We need a small distance piece for the four screw points of a micro drone, 8,000 a year. At each point an M1.2 screw runs down through a 1 mm plate, this piece and a 2.5 mm laminate arm to a nut.

Take the arm's top face as zero. The plate must come to rest 1.65 mm above it. The arm has a reamed hole, 2 H7, right through; the nut bears 1.7 mm below zero and must clamp the arm by itself, without squeezing this piece against the nut. When a mechanic takes the arm off, the piece has to stay in it. The laminate splits if a fit is much tighter than 0.03 mm.

Tightening pulls about 50 N. Air is dry.

Two jobs meet here: set the plate's height, and give the nut something to pull the arm against. A plain tube does only the first, so this one has a flange, 3 mm across and 0.4 thick, that lies on the arm.

Above the flange 1.25 mm of tube reaches the plate: 0.4 + 1.25 = 1.65. Below it another 1.25 mm sits in the arm and ends 0.45 short of the nut, so the nut clamps laminate and not brass.

The tube is 2.02 mm js8. In a 2 H7 hole that is 0.003 to 0.027 tight, enough to stay put and under the splitting limit. A 0.1 chamfer starts it. The bore is 1.3, clear of the screw.

Free-cutting brass C360 turns, drills and parts off in one go from 3 mm bar, the flange's own diameter. At 50 N the tube sees 50 / 1.88 = 27 MPa, which is little for brass.

The part in build123d (millimetres):

```python
"""Spacer. Z = 0 is its lower end, 1.25 below the arm's top face; Z points up to the plate."""

from build123d import *

SCREW_HOLE = 1.3
LEAD_GAP = 1.8
NIP = 0.15  # the plate lies LEAD_GAP above the arm until the screws draw it so far down onto the spacers
SPACER_D = 2.02
SPACER_LEAD = 0.1
FLANGE_D, FLANGE_T = 3, 0.4  # the nut clamps the arm against it; it lies on the arm's top face
SPACER_END = LEAD_GAP - NIP - FLANGE_T  # the same on both sides of the flange
SPACER_L = 2 * SPACER_END + FLANGE_T
BASE = (Align.CENTER, Align.CENTER, Align.MIN)

with BuildPart() as spacer:
    Cylinder(SPACER_D / 2, SPACER_L, align=BASE)
    chamfer(spacer.edges().sort_by(Axis.Z)[0], SPACER_LEAD)
    with Locations((0, 0, SPACER_END)):
        Cylinder(FLANGE_D / 2, FLANGE_T, align=BASE)
    Hole(SCREW_HOLE / 2)

result = spacer.part
```
